A toothed belt runs along the outer cheek of a robot's forearm and drives the wrist. It needs a guard that keeps fingers and foam beads out.

Take the cheek's flat face and the wrist's bend axis as datum, measuring back toward the elbow. The driven pulley is on the axis, the motor's pulley (24 mm across its rims) 126 mm behind it. Pulleys and shaft end stand up to 22.5 mm off the face. Round the axis is a drive plate of 68 mm diameter, with screw heads up to 14.5 mm off the face.

Four M3 threads are ready: one 40.5 mm in front of the axis, two 72 mm behind it and 34 mm above and below, one 181 mm behind. Their cap heads are 5.5 mm wide and should lie sunk. Stay within 48 mm in front, 188 mm behind and 43 mm above and below.

The forearm moves fast, so keep it light. Flame-retardant; 1,000 a year.

The guard follows what it hides: a long, low shell, rounded about the drive plate and narrowing slightly to the rear. It is 232 mm long, 82 mm high at the nose and 26 mm deep. I mould it in flame-retardant ABS with a 2 mm wall, as it bears no load and rides on a fast link.

The inside depth is 24 mm, which leaves 1.5 mm over the pulleys. The nose has a radius of 41 mm, so its inside passes the 68 mm drive plate with room for the front screw's pocket. The sides have 2.5° of draft, and the outer edge is rounded by 9 mm.

The four screws lie in slots that open to the side. Their floors are 2.5 mm thick with 4.5 mm holes for metal sleeves, which carry the preload past the plastic.

The model, in FreeCAD:

```python
"""Belt cover. z = 0 is the cheek's face; x runs back toward the elbow, with the bend axis at x = -260, y = 0."""

import math
import FreeCAD as App
import Part
from FreeCAD import Vector

DRAFT = 1.5
COVER_DRAFT = 2.5
HEAD = {3: (5.5, 2.5), 4: (7, 3), 5: (8.5, 4), 6: (10, 5), 8: (13, 6), 10: (16, 8)}  # ISO 4762: head, key
LIMITERS = {3: (4.5, 6), 4: (6, 7.5)}
FORK_NOSE = -265
FORK_R = 42
BELT_COVER, COVER_FLOOR = 26, 2.5
WALL, SCREW = 2, 3
NOTCHES = [(-300.5, 0, 180), (-188, 34, 90), (-188, -34, -90), (-79, 0, 0)]


def cheek_outline(inset, z):
    nose, r = FORK_R - 1 - inset, 12 - inset
    run = -86 - FORK_NOSE
    way = math.atan2(-27, run) - math.acos((nose - r) / math.hypot(run, 27))
    c, s = math.cos(way), math.sin(way)
    mid_x, mid_y = -86 + r * math.cos(way / 2), 27 - r * math.sin(way / 2)
    nose_low, nose_high = Vector(FORK_NOSE + nose * c, nose * s, z), Vector(FORK_NOSE + nose * c, -nose * s, z)
    low, high = Vector(-86 + r * c, -27 + r * s, z), Vector(-86 + r * c, 27 - r * s, z)
    back_low, back_high = Vector(-86 + r, -27, z), Vector(-86 + r, 27, z)
    return Part.Wire([
        Part.Arc(nose_high, Vector(FORK_NOSE - nose, 0, z), nose_low).toShape(),
        Part.LineSegment(nose_low, low).toShape(),
        Part.Arc(low, Vector(mid_x, -mid_y, z), back_low).toShape(),
        Part.LineSegment(back_low, back_high).toShape(),
        Part.Arc(back_high, Vector(mid_x, mid_y, z), high).toShape(),
        Part.LineSegment(high, nose_high).toShape(),
    ])


def slot_outline(r, z):
    """A slot along x that widens from r to r + 2."""
    way = math.acos(-2 / 20)
    c, s = math.cos(way), math.sin(way)
    start_low, start_high = Vector(r * c, -r * s, z), Vector(r * c, r * s, z)
    end_low, end_high = Vector(20 + (r + 2) * c, -(r + 2) * s, z), Vector(20 + (r + 2) * c, (r + 2) * s, z)
    return Part.Wire([
        Part.Arc(start_high, Vector(-r, 0, z), start_low).toShape(),
        Part.LineSegment(start_low, end_low).toShape(),
        Part.Arc(end_low, Vector(20 + r + 2, 0, z), end_high).toShape(),
        Part.LineSegment(end_high, start_high).toShape(),
    ])


def notch(x, y, heading, inset):
    """The slot that a screw's head lies in, open to the cover's side; with inset, the wall round it as well."""
    r, low, high = HEAD[SCREW][0] / 2 + 0.5 + inset, COVER_FLOOR - 2 * inset, 50
    wide = r + (high - COVER_FLOOR) * math.tan(math.radians(DRAFT))
    narrow = wide - (high - low) * math.tan(math.radians(DRAFT))
    slot = Part.makeLoft([slot_outline(narrow, low), slot_outline(wide, high)], True, True)
    place = App.Placement(Vector(x, y, 0), App.Rotation(Vector(0, 0, 1), heading))
    return slot.transformed(place.toMatrix())


def cover_body(inset=0):
    height = BELT_COVER - inset
    taper = height * math.tan(math.radians(COVER_DRAFT))
    body = Part.makeLoft([cheek_outline(inset, 0), cheek_outline(inset + taper, height)], True, True)
    body = body.makeFillet(9 - inset, [e for e in body.Edges if e.CenterOfMass.z > height - 0.001])
    for x, y, heading in NOTCHES:
        body = body.cut(notch(x, y, heading, inset))
    return body


shell = cover_body().cut(cover_body(WALL))

# screw holes
for x, y, heading in NOTCHES:
    shell = shell.cut(Part.makeCylinder(LIMITERS[SCREW][0] / 2, COVER_FLOOR, Vector(x, y, 0)))

result = shell.removeSplitter()
Part.show(result)
```
